- One shaft design serves both the drive wheels and the polishing heads of a floor robot: 4,000 a year.
- Positions run from the reducer's output face (0) toward the work.
- Reducer: hollow 20 mm output, keyed, reaching back to -29.
- Two 6205 bearings (bore 25) at 7 to 22 and 30 to 45. They are pressed on first, and the set then slides into its housing.
- Lip seal for 25 mm at 47 to 54.
- Wheel or pad hub: 20 mm keyed bore, from 56 to 83, clamped endways by an M8 screw and washer.
- Keys: 6 × 6 × 22 mm.
- Worst load, at a wheel: 46 N m of torque, 860 N radially at 59, and 430 N sideways at 100 mm radius.
- Acidic agent splashes the work end.

Acid and a running lip seal rule out plain steel, so the shaft is 304 stainless, turned from both ends, with the bearing and seal journals ground in line.

A 31 mm collar fills the 8 mm between the bearings. Each inner ring is pressed against it from its own side, on journals of 25.01 mm. At 56 the diameter steps down to 20 mm, which gives the hub a shoulder. The nose ends at 82, 1 mm inside the hub, so the washer clamps the hub and not the shaft. Both ends are 19.97 mm and slide into their bores by hand.

The weakest section is at the outer keyway. The wheel bends it with about 46 N m: 71 MPa on 643 mm³. With 32 MPa of torsion that makes 90 MPa, against a yield strength of some 205 MPa. The keyways are 5.97 mm wide, so the keys stay put during assembly.

CAD program (build123d, mm):

```python
"""Shaft."""

import math
from functools import cache
from build123d import *

BEARING_BORE = 25
BEARING_W = 15
BEARINGS_Z = (7, 30)
SHAFT_END, SHAFT_TAIL, SHAFT_NOSE, COLLAR_D = 20, -28, 82, 31
KEY, KEY_L, KEY_DEPTH, KEY_SEAT, KEYS_Z = 6, 22, 3.5, 5.97, (-14, 69)  # DIN 6885 A 6 x 6 x 22, in a P9 seat
HUB_Z = (56, 83)


def corner(before, at, after):
    """The arc that rounds a corner (u, v, radius), as a function: its point at t, from 0 to 1, with the outline grown by grow."""
    a, b = math.atan2(at[1] - before[1], at[0] - before[0]), math.atan2(after[1] - at[1], after[0] - at[0])
    sweep = (b - a + math.pi) % (2 * math.pi) - math.pi
    radius = at[2] if len(at) > 2 else 0
    back = radius * math.tan(abs(sweep) / 2)
    start = (at[0] - back * math.cos(a), at[1] - back * math.sin(a))
    radius = math.copysign(radius, sweep)
    return lambda t, grow=0.0: (start[0] - radius * math.sin(a) + (radius + grow) * math.sin(a + sweep * t), start[1] + radius * math.cos(a) - (radius + grow) * math.cos(a + sweep * t))


def arcs(corners):
    return [corner(corners[k - 1], c, corners[(k + 1) % len(corners)]) for k, c in enumerate(corners)]


def outline(corners):
    """A face within corners (u, v) or (u, v, radius)."""
    edges, bends = [], arcs(corners)
    for arc, following in zip(bends, bends[1:] + bends[:1]):
        if math.dist(arc(0), arc(1)) > 1e-6:
            edges.append(Edge.make_three_point_arc(arc(0), arc(0.5), arc(1)))
        if math.dist(arc(1), following(0)) > 1e-6:
            edges.append(Edge.make_line(arc(1), following(0)))
    face = Face(Wire(edges))
    return face if face.normal_at().Z > 0 else -face


def turned(profile):
    """The half section (radius, z) of a round piece, on the XZ plane."""
    return Plane.XZ * outline(profile)


JOURNAL, END = (BEARING_BORE + 0.01) / 2, (SHAFT_END - 0.03) / 2
SHAFT = ((END - 1, SHAFT_TAIL), (END, SHAFT_TAIL + 1), (END, 4), (JOURNAL - 1, 4), (JOURNAL, 5), (JOURNAL, BEARINGS_Z[0] + BEARING_W), (COLLAR_D / 2, BEARINGS_Z[0] + BEARING_W), (COLLAR_D / 2, BEARINGS_Z[1]), (JOURNAL, BEARINGS_Z[1]),
         (JOURNAL, HUB_Z[0] - 0.6), (JOURNAL - 0.6, HUB_Z[0]), (END, HUB_Z[0]), (END, SHAFT_NOSE - 1), (END - 1, SHAFT_NOSE))
SHAFT_THREAD = 18


@cache
def make_shaft():
    with BuildPart() as shaft:
        revolve(turned([(0, SHAFT_TAIL), *SHAFT, (0, SHAFT_NOSE)]), Axis.Z)
        revolve(turned([(0, SHAFT_NOSE), (4, SHAFT_NOSE), (4, SHAFT_NOSE - SHAFT_THREAD), (3.4, SHAFT_NOSE - SHAFT_THREAD), (3.4, SHAFT_NOSE - SHAFT_THREAD - 4), (0, SHAFT_NOSE - SHAFT_THREAD - 6)]), Axis.Z, mode=Mode.SUBTRACT)
        with BuildSketch(Plane.YZ.offset(SHAFT_END / 2 - KEY_DEPTH)):
            with Locations([(0, z) for z in KEYS_Z]):
                SlotOverall(KEY_L + 0.1, KEY_SEAT, rotation=90)
        extrude(amount=KEY, mode=Mode.SUBTRACT)
    return shaft.part


result = make_shaft()
```
